- Carries two spring clips for a 5 x 20 mm glass fuse on a mains circuit board. Datum: centre of its foot.
- Clips: centred 7.5 mm either side of the datum, with floors 6 mm long resting 4 mm above the board. From each end of a floor a strap, 3.4 x 0.3 mm, goes down; the straps' middles are 7.5 mm apart. Barbs 3.8 mm wide lie 1.1 to 1.9 mm below the floor. The inner strap runs on to the board. The bends have 0.6 mm inside radius.
- Fuse: axis 6 mm above the clips' seat, glass 4.7 mm in diameter. A thumb pressing it in must not force it through the clips.
- Room: 5 mm to each side of the fuse's axis, 12.2 mm to each end.
- Wave soldering, then 3 mm of resin, which must enter below.
- Annual need: 20,000.

The base meets solder heat and a warm fuse, so it is glass-filled, flame-retardant PBT, injection moulded.

It measures 9 x 24 x 4 mm, hollow beneath a 2 mm deck that just contains the barbs. Each clip straddles a land between a slot and a notch in the end of the base. Putting the outer strap in an open notch keeps the length to 24 mm. Slots 3.5 mm wide give the barbs 0.15 mm of bite a side, and shallow recesses clear the bends.

Between the clips a saddle, 1.4 x 5 mm, rises 3.5 mm. It stops 0.2 mm under the glass: clear in normal use, but there to take the load when a thumb presses too hard.

A window 4 x 2 mm through each end of the foot lets resin in to cover the joints. All faces draw straight, with one degree of draft on the walls.

The part in build123d (millimetres):

```python
"""Fuse base."""

from math import cos, radians, sin
from build123d import *

def sind(angle):
    return sin(radians(angle))


def cosd(angle):
    return cos(radians(angle))


DOWN = (Align.CENTER, Align.CENTER, Align.MAX)
CUT = Mode.SUBTRACT
DRAFT = 0.5
BASE_WALL = 1.4  # wall of the small mouldings
SLOT_W, SLOT_PLAY = 1, 0.1  # moulded slots for stamped legs
WINDOW_W, WINDOW_H = 4, 2  # in the feet of the mouldings; resin flows in and covers the pads
CAP_D = 5.2
GLASS_D = 4.7
FUSE_BASE, FUSE_DECK = (9, 24, 4), 2
SADDLE_L, SADDLE_GAP = 5, 0.2  # a rib under the glass, so that the fuse can't be pressed through its seat
CLIP_T, CLIP_L, CLIP_R, CLIP_PITCH = 0.3, 6, 0.9, 15
CLIP_LEG = 1.8
CLIP_LAND = 0.4
LEAN = 22
SEAT = 32
FUSE_H = ((CLIP_R + CLIP_T) * (1 + sind(LEAN) + sind(SEAT)) + CLIP_R * sind(LEAN) + CLIP_LEG * cosd(LEAN)
          + CLIP_LAND * cosd(SEAT) + CAP_D / 2 * sind(SEAT))  # axis over the base
STRAP_W = 3.4
STRAP_R = 0.6
STRAPS_APART = CLIP_L + 2 * STRAP_R + CLIP_T


def windows(length, count, pitch, turn=0):
    """A row of passages along x through the foot of a moulding."""
    with BuildPart() as passages:
        with BuildSketch():
            with Locations(Rot(0, 0, turn)), GridLocations(0, pitch, 1, count):
                Rectangle(length + 1, WINDOW_W)
        extrude(amount=WINDOW_H, taper=5)
    return passages.part


FUSE_WINDOWS = windows(FUSE_BASE[1], 1, 0, turn=90)


def hollow_base(length, width, height, deck):
    """A small moulding, cored from below."""
    with BuildPart() as base:
        with BuildSketch():
            RectangleRounded(length, width, 0.6)
        extrude(amount=height, taper=2 * DRAFT)
        with BuildSketch():
            RectangleRounded(length - 2 * BASE_WALL, width - 2 * BASE_WALL, 0.5)
        extrude(amount=height - deck, taper=2 * DRAFT, mode=CUT)
        fillet(base.edges(Select.LAST).group_by(Axis.Z)[-1], 0.35)
    return base.part


with BuildPart() as base:
    add(hollow_base(*FUSE_BASE, FUSE_DECK))
    add(FUSE_WINDOWS, mode=CUT)
    with Locations((0, 0, FUSE_BASE[2])), GridLocations(0, CLIP_PITCH, 1, 2):
        # Each clip straddles the land between a slot and a notch in the end
        with GridLocations(0, STRAPS_APART - CLIP_T - SLOT_PLAY + SLOT_W, 1, 2):
            Box(STRAP_W + SLOT_PLAY, SLOT_W, FUSE_BASE[2], align=DOWN, mode=CUT)
        with GridLocations(0, CLIP_L + SLOT_W, 1, 2):  # room for the bends
            Box(STRAP_W + SLOT_PLAY, SLOT_W, STRAP_R, align=DOWN, mode=CUT)
    with BuildSketch(Plane.XY.offset(FUSE_BASE[2])):
        RectangleRounded(BASE_WALL, SADDLE_L, 0.4)
    extrude(amount=FUSE_H - GLASS_D / 2 - SADDLE_GAP, taper=2 * DRAFT)

result = base.part
```
